The hood over a pool robot's filter basket is also what people lift the basket by. x is from the centre, y back from the wheel axle, z up from the pool floor.

Its lower edge is at z 150, where the outline is 240 wide and begins at y -5. A brim reaches out to y -22 at z 179, and the crown is at about z 236. At the rear it meets the next cover on a plane through y 151, z 200, leaning back 35°, with 0.4 between.

The basket's frame offers four screws from below, 2.9 mm, at ±54, 69, 207 and ±54, 108, 209, all leaning back 10°. It also has two 2.6 mm pegs at ±42, 88, 196. They hold a rubber flap, 0.8 thick, that lies loose on a mesh 0.3 thick; the hood must keep the flap on.

Lifting a full basket off its magnets takes 60 N at the rear edge. Four fingers must fit. Sun and chlorine; 30,000 a year.

The lift decides the fixing. With 60 N at y 154 and screws at y 69 and 108, the rear pair is pulled with 60 x 85 / 39 = 131 N, about 65 N a screw. PC holds a thread-forming screw well at that load, and it gives the gloss and toughness that a hood needs. Plain PC yellows and turns brittle in the sun, so the grade must be UV-stabilised. The wall is 3 thick.

For the fingers I cut a notch in the rear edge, 96 wide and starting at y 154, some 20 mm deep at the crown.

Four bosses, 6.5 across at their feet, come down from the skin to the frame's screws. Two more end 1.1 above the frame, over the pegs. Their bores clear the pegs, and their rims keep the flap from climbing off.

The brim would lock in a mould that opened upward. I draw the hood to the front and 10° up, so the brim comes free. The bosses are formed from below.

The model, in CadQuery:

```python
"""Dome."""

import math
import cadquery as cq

SIDES = 1, -1
WALL = 3
DRAFT = 0.7
LEAST_DRAFT = 0.55
GAP = 0.4  # between covers
PILOT = 2.3  # for thread-forming screws of 2.9
BOSS = 6.5
HUMP_Y = 150
HUMP = [
    (8, 0, -12, 218, 338, 118, 8, 1.4, 0.12),
    (22, 0, -12, 214, 353, 122, 8, 1.4, 0.12),
    (38, 0, -12, 208, 364, 125, 8, 1.4, 0.12),
    (61, 0, -12, 198, 370, 128, 8, 1.42, 0.12),
    (92, 0, -12, 180, 361, 128.5, 8, 1.62, 0.12),
    (119, 0, -12, 162, 338, 127.5, 10, 1.9, 0.11),
    (138, 0, -12, 153, 318, 124, 14, 2.1, 0.09),
    (150, 0, -5, 150, 300, 120, 13, 2.25, 0.11),
    (164, 0.055, 0, 150, 276, 114, 4.8, 2.35, 0.1),
    (175, 0.09, 0, 150, 258, 108.5, 3.05, 2.4, 0.04),
    (184, 0.11, -6, 150, 246, 104, 2.55, 2.45, 0),
    (192, 0.115, -17, 148, 240, 99.5, 2.45, 2.5, 0),
    (199, 0.115, -22, 145, 238, 96, 2.42, 2.6, 0),
    (206, 0.115, -20, 141, 235, 93.5, 2.36, 2.8, 0),
    (214, 0.115, -12, 135, 227, 90, 2.3, 3, 0),
    (222, 0.115, 1, 126, 210, 85, 2.25, 3.2, 0),
    (229, 0.115, 17, 114, 186, 76, 2.2, 3.1, 0),
    (234, 0.115, 33, 102, 161, 62, 2.2, 2.7, 0),
    (237.5, 0.115, 52, 94, 134, 40, 2.1, 2.2, 0),
    (239.3, 0.115, 82, 90, 98, 8, 2, 2, 0),
]
UPPER_ROWS = (6.4, 19)
SECTIONS = 42
SEAM_Y, SEAM_Z, SEAM_LEAN = 151, 200, 35  # the plane between the dome and the covers behind it
DOME_Z, DOME_PULL = 150, 10
DOME_FRONT = HUMP[7][2]  # the front of the hump at DOME_Z
FINGER_HALF, FINGER_Y = 48, 154
DOME_POSTS = [(54, 68, 8), (54, 106, 16)]
MESH = 0.3
CANOPY_FRONT = 54
CANOPY_REAR = 122
CANOPY_Z = 202
VENT_THICK = 0.8
VENT_PEG = 2.6
VENT_PEG_X = 42


def sin(angle):
    return math.sin(math.radians(angle))


def cos(angle):
    return math.cos(math.radians(angle))


def tan(angle):
    return math.tan(math.radians(angle))


def steps(start, end, count):
    return [start + (end - start) * k / count for k in range(count + 1)]


def row_at(rows, u):
    """A row between the rows of a table, on a fair curve through them that never overshoots; u counts rows."""
    k = min(max(int(u), 0), len(rows) - 2)
    t, row = u - k, []
    for column in zip(*rows):
        rises = [column[i + 1] - column[i] for i in (max(k - 1, 0), k, min(k + 1, len(rows) - 2))]
        p, q = (2 * a * b / (a + b) if a * b > 0 else 0 for a, b in zip(rises, rises[1:]))
        row.append(column[k] + t * p + t * t * (3 * rises[1] - 2 * p - q) + t ** 3 * (p + q - 2 * rises[1]))
    return row


def oval(angle, fullness):
    """A point on the quarter of a unit oval: 2 is a circle, 8 nearly a square."""
    reach = (abs(sin(angle)) ** fullness + abs(cos(angle)) ** fullness) ** (-1 / fullness)
    return reach * cos(angle), reach * sin(angle)


def spread(points, count):
    """Points at even steps along a line of many."""
    run = [0]
    for a, b in zip(points, points[1:]):
        run.append(run[-1] + math.dist(a, b))
    spots = []
    for s in steps(0, run[-1], count):
        i = max(k for k in range(len(run) - 1) if run[k] <= s)
        a, b = cq.Vector(points[i]), cq.Vector(points[i + 1])
        spots.append(a + (b - a) * ((s - run[i]) / (run[i + 1] - run[i])))
    return spots


def inset(net, depth):
    """A net of points, moved square to its surface."""
    def along(line, k):
        if 0 < k < len(line) - 1:
            return (line[k + 1] - line[k]).normalized() + (line[k] - line[k - 1]).normalized()
        return line[1] - line[0] if k == 0 else line[-1] - line[-2]

    if not depth:
        return net
    columns = list(zip(*net))
    return [
        [p - along(line, j).cross(along(columns[j], i)).normalized() * depth for j, p in enumerate(line)]
        for i, line in enumerate(net)
    ]


def flipped(point):
    return cq.Vector(-point.x, point.y, point.z)


def beyond(plane, gap=0.0):
    """All that lies on the side to which a plane points."""
    return cq.Workplane(plane).workplane(offset=gap).box(1400, 1400, 700, centered=(True, True, False))


def post(d, z0, z1, draft=DRAFT):
    """A drafted boss or bore: d across at z0, narrower toward z1."""
    height = z1 - z0
    return cq.Solid.makeCone(d / 2, d / 2 - height * tan(draft), height, cq.Vector(0, 0, z0), cq.Vector(0, 0, 1))


def hump_outline(u):
    """The left half of one outline of the hump, from front to rear."""
    z, slope, front, widest, rear, half, n_front, n_rear, taper = row_at(HUMP, u)
    plan = [(half * s * (1 - taper * c * c), widest - (widest - front) * c) for c, s in (oval(a, n_front) for a in range(91))]
    plan += [(half * c, widest + (rear - widest) * s) for c, s in (oval(a, n_rear) for a in range(1, 91))]
    return spread([(x, y, z + slope * (y - HUMP_Y)) for x, y in plan], 36)


def hump(depth):
    """The upper part of the hump, this far under the skin."""
    levels = steps(*UPPER_ROWS, SECTIONS)
    net = [[flipped(line[1]), *line, flipped(line[-2])] for line in map(hump_outline, levels)]
    net = [line[1:-1] for line in inset(net, depth)]
    for end in (0, -1):
        slope = row_at(HUMP, levels[end])[1]
        level = sum(p.z - slope * p.y for p in net[end]) / len(net[end])
        net[end] = [cq.Vector(p.x, p.y, level + slope * p.y) for p in net[end]]
    wires = []
    for line in net:
        half = cq.Edge.makeSpline(
            line,
            tangents=[cq.Vector(line[1].x, 0, 0), cq.Vector(-line[-2].x, 0, 0)],
            parameters=list(range(len(line))),
            scale=False,
        )
        wires.append(cq.Wire.assembleEdges([half, half.mirror("YZ")]))
    return cq.Workplane(obj=cq.Solid.makeLoft(wires))


BEHIND_SEAM = cq.Plane(origin=(0, SEAM_Y, SEAM_Z), xDir=(1, 0, 0), normal=(0, cos(SEAM_LEAN), -sin(SEAM_LEAN)))
CANOPY = cq.Location(
    cq.Plane(origin=(0, CANOPY_FRONT, CANOPY_Z), xDir=(1, 0, 0), normal=(0, sin(DOME_PULL), cos(DOME_PULL)))
)
DOME_SEATS = [
    CANOPY * cq.Location(cq.Vector(side * x, y - CANOPY_FRONT, lift)) for x, y, lift in DOME_POSTS for side in SIDES
]
VENT_Y = CANOPY_FRONT + 9, CANOPY_REAR - 9
VENT = CANOPY * cq.Location(cq.Vector(0, (sum(VENT_Y) / 2 - CANOPY_FRONT) / cos(DOME_PULL), 0))
VENT_SEATS = [VENT * cq.Location(cq.Vector(side * VENT_PEG_X, 0, MESH)) for side in SIDES]

finger_notch = (
    cq.Workplane("XY")
    .workplane(offset=205)
    .polyline([(-FINGER_HALF, FINGER_Y), (FINGER_HALF, FINGER_Y), (FINGER_HALF + 3, 230), (-FINGER_HALF - 3, 230)])
    .close()
    .extrude(55)
    .edges("|Z")
    .fillet(4)
)
gate_land = cq.Plane(origin=(0, DOME_FRONT, DOME_Z), xDir=(1, 0, 0), normal=(0, -sin(DOME_PULL), -cos(DOME_PULL)))

dome = (
    hump(0)
    .cut(hump(WALL))
    .cut(beyond(BEHIND_SEAM, -GAP))
    .cut(cq.Workplane("XY").box(300, 370, DOME_Z - 100, centered=False).translate((-150, -50, 100)))
    .cut(finger_notch)
    .cut(beyond(gate_land, -0.35))  # land for the gate
)

mid_skin = hump(WALL / 2)


def add_boss(body, seat, z0, bore, bore_draft):
    """A boss from z0 up into the skin, with a drafted blind bore."""
    boss = cq.Workplane(obj=post(BOSS, z0, 50, -DRAFT).moved(seat)).intersect(mid_skin)
    top = boss.val().moved(seat.inverse).BoundingBox().zmax
    return body.union(boss).cut(cq.Workplane(obj=post(bore, z0, top - 4, bore_draft).moved(seat)))


for seat in DOME_SEATS:
    dome = add_boss(dome, seat, 0, PILOT + 0.1, LEAST_DRAFT)
for seat in VENT_SEATS:  # they keep the vent flap on its pegs
    dome = add_boss(dome, seat, VENT_THICK, VENT_PEG + 1.2, DRAFT)

result = dome
```
